This piece closes a gear pump's housing, carries the front bearings and bolts the pump to a tractor. Datum: the joint face, midway between the shafts; x toward the inlet, y up, z forward.

- Shafts at y ±22.5 in pressed bushes 28 by 25, sunk 0.5. The lower ends at z 26.4; the upper, 25 across, passes out through a 52 by 7 lip seal and its circlip.
- Bush leakage must return to a channel in the plate on the joint, x 1 to 26.5, y ±4, and keep pressure off the lip seal.
- Body: M14 bolts at (±48, ±45), ends at z 28.5; 8 mm dowels at (30, ±51), 10 proud.
- Machine: pilot 101.6 by 9.5 round the upper shaft, M12 holes 146 apart, washers to 28; the hub needs the pilot's face at z 54.5.

Oil pushes it off with 140 kN, 210 at proof; each bush bears 18 kN. Outdoor use, 3,000 a year.

I make flange, pilot and bearing block as one sand casting in ductile iron. Pilot and seal bore are turned in one chucking, so they share an axis. Bush seats and dowel holes are milled together from the joint side.

The flange face lies at z 45, and the ears are 17.5 mm thick at the washers' seats. Behind them the block narrows to a 57.5 mm half-width, which leaves room for 28 mm washers.

The upper bolts end under the flange, so bosses carry their blind threads into it. The lower holes run right through. All four give over 25 mm of engagement for M14.

Each bush seat has a sump behind it, linked by slots to an 8 mm drain at x 4. The upper sump opens into the chamber behind the lip seal, which therefore drains too.

An oval O-ring groove, 1.9 mm deep for a 2.5 mm cord, gives 24% squeeze. The lower dowel hole is a slot 0.3 mm longer, to take up errors of pitch.

CAD program (FreeCAD, mm):

```python
"""Front cover."""

import math
import FreeCAD as App
import Part
from FreeCAD import Vector

CENTRES = 45
AXIS_Y = CENTRES / 2
AXES = [(0, AXIS_Y), (0, -AXIS_Y)]  # drive, idler
BUSH_D = 28
BUSH_L = 25
BUSH_SUNK = 0.5
STOCK, DRAFT, EDGE_R, FILLET_R, BLEND_R, SEAM = 2.5, 1, 2.5, 2, 20, 0.8
BOLT_X = 48
BOLT_Y = 45
BOLT_D = 14
BOLT_SINK = 16
BOLTS = [(-BOLT_X, BOLT_Y), (BOLT_X, BOLT_Y), (BOLT_X, -BOLT_Y), (-BOLT_X, -BOLT_Y)]
LOBE_R, CROWN_R = 16.5, 46
SEAT_DEPTH, LEAD_IN = BUSH_SUNK + BUSH_L, 0.5  # bush seats
SUMP_D, SUMP_H = 26, 4  # a room behind each bush, whose rim stops it
DRAIN, DRAIN_D, DRAIN_DEPTH = (4, 0), 8, SEAT_DEPTH + SUMP_H  # between the seats, and open to neither
LINK_D, LINK_SHIFT = 25, 7.5  # a round slot links each sump to the drain
DOWEL_D = 8
DOWEL_OUT = 10
DOWEL_EASY = DOWEL_D + 0.02
DOWEL_DRILL_D, DOWEL_SLOT = DOWEL_D - 0.1, 0.3  # the cover's lower hole is a slot, longer by DOWEL_SLOT
DOWELS = [(30, 51), (30, -51)]  # both on the inlet side, so the cover fits one way
COVER_L, COVER_R, COVER_INSET, WAIST_X = 34.5, 5, 0.5, 58
COVER_PARTING = COVER_L - COVER_R
FLANGE_BACK, FLANGE_Z, FLANGE_R, FLANGE_DRAFT = 26, 45, 60, 2
EAR_X, EAR_R, FLANK_ANGLE = 85.5, 7, 30
BOSS_Z, BOSS_X, BOSS_LOW, BOSS_TOP, BOSS_R = 13, 65.5, 25.5, 66.5, 17
RIB_W, RIB_TOP, RIB_Z, RIB_FOOT = 18, 81, 17.5, 3
PILOT_D, PILOT_H, MOUNT_PITCH, MOUNT_D = 101.6, 9.5, 146, 14.5  # SAE J744 B, two-bolt
PILOT_Z, PILOT_CHAMFER, MOUNT_SINK = FLANGE_Z + PILOT_H, 1, 16
MOUNTS = [(-MOUNT_PITCH / 2, AXIS_Y), (MOUNT_PITCH / 2, AXIS_Y)]
MOUNT_SEAT_D, MOUNT_SEAT_Z = 28.5, FLANGE_BACK + 1.5  # for washers to 28
LIP_D = 52
LIP_Z = 40.5
LIP_LEAD = 1.5
CHAMBER_D, CHAMBER_Z = 40, 27  # behind the lip seal
CLIP_GROOVE_D = 55
CLIP_GROOVE_W = 2.15
CLIP_Z = 47.75
THREAD_END, THREAD_DRILL = 36, 40  # the upper bolt holes are blind: full thread to 30, and the bolts end at 28.5
RING_R = 32
RING_GROOVE_W = 3.4
RING_GROOVE_DEPTH = 1.9


def turned(points):
    """A solid of revolution about z through the points (diameter, z)."""
    corners = [Vector(d / 2, 0, z) for d, z in points]
    profile = Part.Face(Part.makePolygon(corners + corners[:1]))
    return profile.revolve(Vector(0, 0, 0), Vector(0, 0, 1), 360)


def drilled(d, depth, mouth=0):
    """A hole down from z = 0, with the point of a 140 degree drill and a 90 degree countersink."""
    point, top = d / 2 * math.tan(math.radians(20)), [(mouth, 0), (d, (d - mouth) / 2)] if mouth else [(d, 0)]
    return turned([(0, 0), *top, (d, -depth), (0, -depth - point)])


def tapped(d, pitch, thread, depth, mouth):
    drill = d - pitch
    point = drill / 2 * math.tan(math.radians(20))
    return turned([(0, 0), (mouth, 0), (d, (d - mouth) / 2), (d, -thread),
                   (drill, -thread), (drill, -depth), (0, -depth - point)])


def closed_wire(arcs, inset=0, z=0):
    """Arcs joined by lines, counterclockwise.

    Each arc is (centre x, centre y, radius, first angle, last angle). The angles are
    those of the outward normal, and a negative radius bends the outline inward.
    """
    points = [
        [Vector(x + (r - inset) * math.cos(a), y + (r - inset) * math.sin(a), z)
         for a in (first, (first + last) / 2, last)]
        for x, y, r, first, last in arcs
    ]
    edges = []
    for before, (start, middle, end) in zip(points[-1:] + points[:-1], points):
        if before[2].distanceToPoint(start) > 1e-6:
            edges.append(Part.LineSegment(before[2], start).toShape())
        edges.append(Part.Arc(start, middle, end).toShape())
    return Part.Wire(edges)


def all_round(quarter, crown):
    """The arcs of a quarter and the crown next to it, repeated on all sides."""
    half = [*quarter, crown]
    half += [(-x, y, r, math.pi - last, math.pi - first) for x, y, r, first, last in reversed(quarter)]
    return half + [(-x, -y, r, first + math.pi, last + math.pi) for x, y, r, first, last in half]


def outline(half_width, inset=0):
    """A casting's widest section: four bolt lobes and a crown over each gear."""
    side_x, top_y = half_width + BLEND_R, BOLT_Y + LOBE_R + BLEND_R
    side_y = BOLT_Y - math.sqrt((LOBE_R + BLEND_R) ** 2 - (side_x - BOLT_X) ** 2)
    top_x = math.sqrt((CROWN_R + BLEND_R) ** 2 - (top_y - AXIS_Y) ** 2)
    side = math.atan2(side_y - BOLT_Y, side_x - BOLT_X)
    top = math.atan2(top_y - AXIS_Y, top_x)
    quarter = [
        (side_x, side_y, -BLEND_R - inset, 0, side),
        (BOLT_X, BOLT_Y, LOBE_R - inset, side, math.pi / 2),
        (top_x, top_y, -BLEND_R - inset, math.pi / 2, top),
    ]
    return all_round(quarter, (0, AXIS_Y, CROWN_R - inset, top, math.pi - top))


def rounded_polygon(points, radius):
    arcs = []
    for (x0, y0), (x, y), (x1, y1) in zip(points[-1:] + points[:-1], points, points[1:] + points[:1]):
        first = math.atan2(x0 - x, y - y0)
        last = math.atan2(x - x1, y1 - y)
        half_turn = (last - first) % (2 * math.pi) / 2
        middle, reach = first + half_turn, radius / math.cos(half_turn)
        arcs.append((x - reach * math.cos(middle), y - reach * math.sin(middle),
                     radius, first, first + 2 * half_turn))
    return arcs


def slot(start, end, d, z=0):
    """The face of a round slot between two centres."""
    side = math.atan2(end[1] - start[1], end[0] - start[0]) + math.pi / 2
    return Part.Face(closed_wire([(*end, d / 2, side - math.pi, side), (*start, d / 2, side, side + math.pi)], 0, z))


def bearing_holes():
    """Bush seats, their sumps and the drain, down from z = 0."""
    holes = drilled(DRAIN_D, DRAIN_DEPTH).translated(Vector(*DRAIN, 0))
    seat = turned([(0, 0), (BUSH_D + 2 * LEAD_IN, 0), (BUSH_D, -LEAD_IN), (BUSH_D, -SEAT_DEPTH),
                   (SUMP_D, -SEAT_DEPTH), (SUMP_D, -DRAIN_DEPTH), (0, -DRAIN_DEPTH)])
    for x, y in AXES:
        angle = math.atan2(DRAIN[1] - y, DRAIN[0] - x)
        shifted = (x + LINK_SHIFT * math.cos(angle), y + LINK_SHIFT * math.sin(angle))
        link = slot((x, y), shifted, LINK_D, -DRAIN_DEPTH).extrude(Vector(0, 0, SUMP_H))
        holes = holes.fuse(seat.translated(Vector(x, y, 0))).fuse(link)
    return holes.removeSplitter()


def drafted(arcs, start, end, draft):
    """A section drawn along z, narrowing by the draft."""
    length = abs(end - start)
    inset = length * math.tan(math.radians(draft))
    solid = Part.makeLoft([closed_wire(arcs), closed_wire(arcs, inset, length)], True, True)
    if end < start:
        solid = solid.rotated(Vector(0, 0, 0), Vector(0, 1, 0), 180)
    return solid.translated(Vector(0, 0, start))


def top_edges(body):
    return max(body.Faces, key=lambda f: f.CenterOfMass.z).Edges


def bottom_edges(body):
    return min(body.Faces, key=lambda f: f.CenterOfMass.z).Edges


def inside_corners(solid):
    """The edges at which a casting takes a fillet."""
    sides = [(face, face.Edges) for face in solid.Faces]

    def is_inside_corner(edge):
        if edge.Degenerated:
            return False
        middle = edge.discretize(3)[1]
        n = [face.normalAt(*face.Surface.parameter(middle))
             for face, edges in sides if any(edge.isSame(e) for e in edges)]
        if math.degrees(n[0].getAngle(n[-1])) <= 10:
            return False
        return solid.isInside(middle + (n[0] - n[-1]).normalize() * 0.05, 1e-6, True)

    return [edge for edge in solid.Edges if is_inside_corner(edge)]


def flange_outline():
    """A circle round the pilot, drawn out to two blunt ears."""
    flank = math.radians(FLANK_ANGLE)
    ear_y = (FLANGE_R / math.sin(flank) - EAR_X) * math.tan(flank)
    trim = EAR_R * math.tan((math.pi / 2 - flank) / 2)  # from an ear's sharp corner to the ends of its arc
    side_y = ear_y - trim
    ear = (EAR_X - EAR_R, side_y, EAR_R, 0, math.pi / 2 - flank)
    return all_round([ear], (0, 0, FLANGE_R, math.pi / 2 - flank, math.pi / 2 + flank))


def cover_casting():
    # carries the upper bolts' threads into the flange
    flank = math.radians(FLANK_ANGLE)
    tip = (FLANGE_R - 0.4) / math.sin(flank)
    shoulder_y = AXIS_Y + (tip - BOSS_X) * math.tan(flank)
    top_x = tip - (BOSS_TOP - AXIS_Y) / math.tan(flank)
    boss_section = rounded_polygon(
        [(-BOSS_X, BOSS_LOW), (BOSS_X, BOSS_LOW), (BOSS_X, shoulder_y),
         (top_x, BOSS_TOP), (-top_x, BOSS_TOP), (-BOSS_X, shoulder_y)],
        BOSS_R,
    )
    boss = drafted(boss_section, COVER_PARTING, BOSS_Z, DRAFT)
    boss = boss.makeFillet(EDGE_R, bottom_edges(boss))

    # from the crown up to the flange
    rib_section = rounded_polygon(
        [(-RIB_W / 2, BOLT_Y), (RIB_W / 2, BOLT_Y), (RIB_W / 2, RIB_TOP), (-RIB_W / 2, RIB_TOP)], EDGE_R
    )
    below_rib = Part.Face(Part.makePolygon([
        Vector(-RIB_W, RIB_TOP - 20, RIB_Z - 20),
        Vector(-RIB_W, RIB_TOP + 20, RIB_Z - 20),
        Vector(-RIB_W, RIB_TOP + 20, RIB_Z + 20),
        Vector(-RIB_W, RIB_TOP - 20, RIB_Z - 20),
    ])).extrude(Vector(2 * RIB_W, 0, 0))
    rib = drafted(rib_section, COVER_PARTING, RIB_FOOT, DRAFT).cut(below_rib).Solids[0]
    slope = max(rib.Faces, key=lambda f: f.CenterOfMass.y - f.CenterOfMass.z)
    rib = rib.makeFillet(FILLET_R, [e for e in slope.Edges if e.CenterOfMass.z > RIB_FOOT + 1])

    flange = drafted(flange_outline(), FLANGE_BACK, FLANGE_Z + STOCK, FLANGE_DRAFT)
    flange = flange.makeFillet(2 * STOCK, top_edges(flange))
    flange = flange.makeFillet(COVER_PARTING - FLANGE_BACK, bottom_edges(flange))
    flange = flange.translated(Vector(0, AXIS_Y, 0))

    pilot_r, pilot_h = PILOT_D / 2 + STOCK, PILOT_H + STOCK
    pilot = Part.makeCone(
        pilot_r, pilot_r - pilot_h * math.tan(math.radians(FLANGE_DRAFT)), pilot_h, Vector(0, AXIS_Y, FLANGE_Z)
    )

    body = drafted(outline(WAIST_X, COVER_INSET), COVER_L, -STOCK, DRAFT)
    body = body.makeFillet(COVER_R, top_edges(body))

    # the walls between the crowns on the -x side are spline surfaces
    walls = Part.Compound([face.toNurbs() if face.CenterOfMass.x < -1 else face for face in body.Faces])
    walls.sewShape()
    body = Part.Solid(walls.Shells[0])

    casting = body.fuse(flange).fuse(boss).Solids[0]
    casting = casting.makeFillet(FILLET_R, inside_corners(casting))
    casting = casting.fuse(rib).Solids[0]
    casting = casting.makeFillet(FILLET_R, inside_corners(casting))
    return casting.fuse(pilot)


def seal_bore():
    """The turned bore from the pilot's face inward: (diameter, z)."""
    return [(LIP_D + 2 * LEAD_IN, PILOT_Z), (LIP_D, PILOT_Z - LIP_LEAD), (LIP_D, LIP_Z), (CHAMBER_D, LIP_Z), (CHAMBER_D, CHAMBER_Z)]


# the seam's chamfer runs round from the waist
waist = Vector(-WAIST_X, 0, 0)
below_joint = Part.makeBox(4 * EAR_X, 4 * EAR_X, 4 * STOCK, Vector(-2 * EAR_X, -2 * EAR_X, -4 * STOCK))
cover = cover_casting().cut(below_joint).Solids[0]
seam = sorted(bottom_edges(cover), key=lambda e: e.CenterOfMass.distanceToPoint(waist))
cover = cover.makeChamfer(SEAM, seam)

far = PILOT_Z + 2 * STOCK
front = turned([(0, far), (3 * EAR_X, far), (3 * EAR_X, FLANGE_Z), (PILOT_D, FLANGE_Z), (PILOT_D, PILOT_Z - PILOT_CHAMFER),
                (PILOT_D - 2 * PILOT_CHAMFER, PILOT_Z), *seal_bore(), (0, CHAMBER_Z)])
cover = cover.cut(front.translated(Vector(*AXES[0], 0)))
cover = cover.cut(Part.makeCylinder(CLIP_GROOVE_D / 2, CLIP_GROOVE_W, Vector(*AXES[0], CLIP_Z)))

for x, y in MOUNTS:
    cover = cover.cut(drilled(MOUNT_D, FLANGE_Z - FLANGE_BACK, MOUNT_SINK).translated(Vector(x, y, FLANGE_Z)))
    cover = cover.cut(Part.makeCylinder(MOUNT_SEAT_D / 2, MOUNT_SEAT_Z, Vector(x, y, 0)))

# the joint side
joint_holes = [bearing_holes()]
for x, y in DOWELS:
    joint_holes.append(drilled(DOWEL_DRILL_D, DOWEL_OUT + 3, DOWEL_D + 2 * LEAD_IN).translated(Vector(x, y, 0)))
for x, y in BOLTS:
    joint_holes.append(tapped(BOLT_D, 2, THREAD_END, THREAD_DRILL, BOLT_SINK).translated(Vector(x, y, 0)))
for hole in joint_holes:
    cover = cover.cut(hole.rotated(Vector(0, 0, 0), Vector(1, 0, 0), 180))

for x, y in BOLTS:
    if y < 0:
        cover = cover.cut(turned([(0, 0), (BOLT_SINK, 0), (0, -BOLT_SINK / 2)]).translated(Vector(x, y, COVER_L)))

cover = cover.cut(Part.makeCylinder(DOWEL_EASY / 2, DOWEL_OUT + 2, Vector(*DOWELS[0], 0)))
x, y = DOWELS[1]
cover = cover.cut(
    slot((x, y - DOWEL_SLOT / 2), (x, y + DOWEL_SLOT / 2), DOWEL_EASY).extrude(Vector(0, 0, DOWEL_OUT + 2))
)

ring_outer, ring_inner = 2 * RING_R + RING_GROOVE_W, 2 * RING_R - RING_GROOVE_W
ring_depth = Vector(0, 0, RING_GROOVE_DEPTH)
cover = cover.cut(
    slot(AXES[1], AXES[0], ring_outer).extrude(ring_depth).cut(slot(AXES[1], AXES[0], ring_inner).extrude(ring_depth))
)

result = cover
Part.show(result)
```
